Each side of a toy robot's head carries a round pod, and this piece closes its outer end.

- It plugs into a collar with a recess 21.2 mm across and 2.9 mm deep, whose floor is only a ledge round a hollow 20.8 mm across. The collar's face is 23 mm across.
- The outer face takes a round sticker, 18.4 mm across and 0.2 mm thick, whose edge small fingers should not be able to pick at.
- The robot's overall width, 94.8 mm over the pegs on its wheels, allows 7.9 mm beyond the collar's face.
- A child pushes it on and pulls it off by hand; a hand on the head may press on it with 30 N.
- 400,000 a year, in orange.

The sticker sets the outer face: it lies in a dish 18.6 mm across and 1 mm deep, so its edge sits well below the rim. The rim's outer edge is rounded by 0.9 mm.

The cap stands 6.8 mm beyond the collar and is 23.4 mm across, slightly more than the collar's face, so it covers the joint. A 30 N push goes through this shoulder and not through the fit. The spigot is as long as the recess is deep, but its end is chamfered to 20.4 mm and passes inside the ledge.

On so wide a spigot a plain press fit would need both diameters held very closely. Instead the spigot is 21.1 mm, loose in the 21.2 mm recess, and six small ribs stand 0.08 mm over it. They give way to the scatter of the mouldings and still grip.

ABS suits the colour and the snap-on use. The cap is hollow from behind, with a 1.2 mm floor under the dish, and parts at its shoulder.

The model, in CadQuery:

```python
"""Pod cap."""

import math
import cadquery as cq

WALL, THIN_WALL = 1.2, 1.0  # outside; ribs and spigots
CORE_DRAFT = 0.6  # posts, ribs and bores
LEAD_IN = 0.3
CRUSH = 0.08  # across its ribs a peg is this much larger than its socket: three ribs take 20 to 35 N by hand, and give way to the mouldings' scatter
CRUSH_RIB = (0.2, 1.8, 0.8)  # crest wide and long, and the ramp before it
SLIP = 0.1  # play of a pin that only locates, and of a peg between its ribs
SPIGOT = 2.9
COLLAR_R = 12
POD_CAP_R, POD_CAP_LONG, POD_DISH = 11.7, 6.8, (18.6, 1.0)


def tan(degrees):
    return math.tan(math.radians(degrees))


POD_SEAT = COLLAR_R - WALL - 0.2


def turned(profile):
    """Revolves (r, z) corners about the z axis."""
    return cq.Workplane("XZ").polyline(profile).close().revolve(360, (0, 0, 0), (0, 1, 0))


def crush_rib(d):
    """A rib that runs down from z = 0 along a peg for a socket of size d."""
    (crest, long, ramp), top = CRUSH_RIB, (d + CRUSH) / 2

    def section(r):
        return [(r, -crest / 2), (r, crest / 2), (r - 0.4, crest / 2 + 0.4), (r - 0.4, -crest / 2 - 0.4)]

    return (
        cq.Workplane("XY")
        .polyline(section(top)).close()
        .workplane(offset=-long).polyline(section(top)).close()
        .workplane(offset=-ramp).polyline(section(top - 0.2)).close()
        .loft(ruled=True)
    )


def ribbed_peg(d, length, count=3):
    """A drafted round peg for a socket of diameter d, down from z = 0."""
    root, tip = (d - SLIP) / 2, (d - SLIP) / 2 - length * tan(CORE_DRAFT)
    peg = turned([(0, 0), (root, 0), (tip, LEAD_IN - length), (tip - LEAD_IN, -length), (0, -length)])
    rib = crush_rib(d)
    for k in range(count):
        peg = peg.union(rib.rotate((0, 0, 0), (0, 0, 1), 360 * k / count))
    return peg


dish, deep = POD_DISH
floor, room = POD_CAP_LONG - deep, POD_SEAT - THIN_WALL - SLIP
cap = (
    turned([(0, floor), (dish / 2, floor), (dish / 2 + 0.5, POD_CAP_LONG), (POD_CAP_R - 0.12, POD_CAP_LONG), (POD_CAP_R, 0), (0, 0)])
    .faces(">Z").edges(cq.selectors.RadiusNthSelector(-1)).fillet(0.9)
    .union(ribbed_peg(2 * POD_SEAT, SPIGOT, 6))
    .cut(turned([(0, -SPIGOT), (room, -SPIGOT), (room - 0.1, floor - WALL), (0, floor - WALL)]))
)

result = cap
```
